On the side wall of a dishwasher's tub, a water tank outside breathes through a round hole. This part covers the hole from inside and holds the tank against the wall. Datum: the hole's axis and the wall's inner face.
- Wall 0.5 mm thick, hole 38 mm.
- Behind it, a soft sponge ring with a 39 mm bore, to be squeezed to 1.6 mm. The tank's face then lies 2.1 mm behind the datum.
- The tank has a central 9 mm boss that comes forward to the datum, with a pilot hole for a 4.2 mm tapping screw. Round it are five 10 mm openings on a 12 mm radius.
- Tank and hole must end up concentric.
- Air and overflowing water pass; cutlery and large scraps do not.
- Spray at 70 °C with detergent.
- 200,000 a year.

A single screw through the middle can do all the holding, because the tank's boss stands on the axis. The grille is therefore a plain PP disc, moulded without slides, with a 4.5 mm centre hole.

It is 54 mm across, so it bears on 8 mm of wall all round the 38 mm hole. The screw draws the tank toward it and squeezes the sponge, until the boss meets the disc and sets the gap.

A collar on the back, about 37.3 mm across, fits in the hole with little play. The screw passes that centring on to the tank. The collar is 2 mm deep and stops 0.1 mm short of the tank's face, so it does not take the screw's pull.

Eight 6 mm holes lie on the same 12 mm radius as the tank's openings. They let air and water by and stop cutlery. The rim is rounded where dishes may brush it.

CAD program (CadQuery, mm):

```python
"""Vent grille. Its collar centres it in the tub's wall, and with it the sponge ring and the tank."""

import cadquery as cq

WALL = 2.5
CLEAR = 4.5
TUB_T = 0.5
GASKET_GAP = 1.6
VENT_D = 38

r, collar = VENT_D / 2, 0.1 - TUB_T - GASKET_GAP
grille = (
    cq.Workplane("XZ")
    .polyline([(0, 0), (r - 1.8, 0), (r - 1.7, collar), (r - 0.4, collar), (r - 0.3, 0), (r + 8, 0)])
    .lineTo(r + 8, WALL - 1.5)
    .tangentArcPoint((r + 8 - 1.5, WALL), relative=False)
    .lineTo(0, WALL)
    .close()
    .revolve(360, (0, 0), (0, 1))
)
grille = grille.cut(cq.Workplane("XY").polarArray(12, 0, 360, 8).circle(6 / 2).extrude(WALL))
grille = grille.cut(cq.Workplane("XY").circle(CLEAR / 2).extrude(WALL))

result = grille
```
